We need 400,000 a year of a reduction gear for a toy's leg drive, four in each toy. It turns freely on a 2 mm steel pin. In the first stage a motor pinion with 9 teeth, module 0.5 and a profile shift of +0.3, drives it from 10.75 mm away. It drives a wheel with 34 teeth, module 0.5, on a pin 11 mm away, whose 2.5 mm wide rim starts 3 mm above this gear's underside. That next wheel is a second copy of this part, which must fit without change. Each has at least 6 mm of pin length. The first copy turns at 2,200 rpm; the second carries up to 16 mN·m when the drive's clutch slips. The gearbox is greased and closed.

The centre distances fix the tooth counts: 2 × 10.75 / 0.5 - 9 = 34 for the wheel, and 2 × 11 / 0.5 - 34 = 10 for the pinion on top of it. Since 34 and 10 also mesh at 11 mm, one mould serves both stages.

The worst tooth is on the second copy's pinion: 16 / 2.5 = 6.4 N on a 2.5 mm face, or 6.4 / (0.5 × 2.5 × 0.3) = 17 MPa at the root. Acetal bears that easily and runs well on a steel pin, so wheel and pinion are moulded as one piece.

The wheel is 2.5 mm thick and the whole gear 5.9 mm long, which leaves end play. A profile shift of 0.3 thickens the pinion's roots, and the wheel is shifted the other way, so the centres stay put. A shallow ring is cored out between hub and rim, down to a 1.7 mm web, to even out the thickness. The bore is 2.1 mm.

CAD program (CadQuery, mm):

```python
"""Hip gear."""

import math
import cadquery as cq

MODULE = 0.5
BACKLASH = 0.05
PIN_D = 2
SHIFT, PINION_TIP, ROOT_FILLET = 0.3, 0.9, 0.3  # in modules
PINION_T = 10
HIP_T = 34


def polar(origin, radius, angle):
    return (origin[0] + radius * math.cos(math.radians(angle)), origin[1] + radius * math.sin(math.radians(angle)))


HIP_LAYER = 3
HIP_FACE = 2.5


def turned(profile):
    """A profile of (radius, z) revolved about an upright axis."""
    return cq.Workplane("XZ").polyline(profile).close().revolve(360, (0, 0, 0), (0, 1, 0))


def hole(d, z0, z1, lead=0.3):
    """A hole with a lead-in at its mouth, z0."""
    r = d / 2
    return turned([(0, z0 - 0.05), (r + lead + 0.05, z0 - 0.05), (r, z0 + lead), (r, z1), (0, z1)])


def tip_radius(module, count):
    return module * (count / 2 + (PINION_TIP + SHIFT if count <= PINION_T else 1 - SHIFT))


def teeth(module, count, z0, z1):
    """An involute spur gear, 20 degrees, with rounded roots and one tooth on +x; pinions are shifted out and wheels in."""
    shift, angle = (SHIFT if count <= PINION_T else -SHIFT), math.radians(20)
    pitch, tip, blend = module * count / 2, tip_radius(module, count), ROOT_FILLET * module
    base, root = pitch * math.cos(angle), pitch - module * (1.25 - shift)
    thick, foot = module * (math.pi / 2 + 2 * shift * math.tan(angle)) - BACKLASH, root + blend

    def half(r):
        roll = math.acos(min(base / r, 1))
        return thick / (2 * pitch) + math.tan(angle) - angle - math.tan(roll) + roll

    start, wide = max(foot, base), min(blend / root, 0.8 * (math.pi / count - half(foot)))
    side = [(root, half(foot) + wide), (root + 0.29 * blend, half(foot) + 0.29 * wide), (foot, half(foot)), *((r, half(r)) for r in ((start + tip) / 2, tip))]
    outline = cq.Workplane("XY", origin=(0, 0, z0))
    for k in range(count):
        up, down = ([polar((0, 0), r, 360 * k / count + way * math.degrees(a)) for r, a in side] for way in (-1, 1))
        outline = outline.lineTo(*up[0]) if k else outline.moveTo(*up[0])
        outline = (
            outline.threePointArc(up[1], up[2])
            .threePointArc(up[3], up[4])
            .lineTo(*down[4])
            .threePointArc(down[3], down[2])
            .threePointArc(down[1], down[0])
        )
    return outline.close().extrude(z1 - z0)


HIP_GEAR_LONG = 2 * HIP_LAYER - 0.1

web = min(HIP_FACE - 0.8, 2.4)
groove = turned([
    (MODULE * 6.4, web),
    (MODULE * HIP_T / 2 - 1.9, web),
    (MODULE * HIP_T / 2 - 1.8, HIP_FACE + 1),
    (MODULE * 6.4 - 0.1, HIP_FACE + 1),
])

result = (
    teeth(MODULE, HIP_T, 0, HIP_FACE)
    .cut(groove)
    .union(teeth(MODULE, PINION_T, HIP_FACE, HIP_GEAR_LONG))
    .cut(hole(PIN_D + 0.1, 0, HIP_GEAR_LONG + 1, 0.2))
)
```
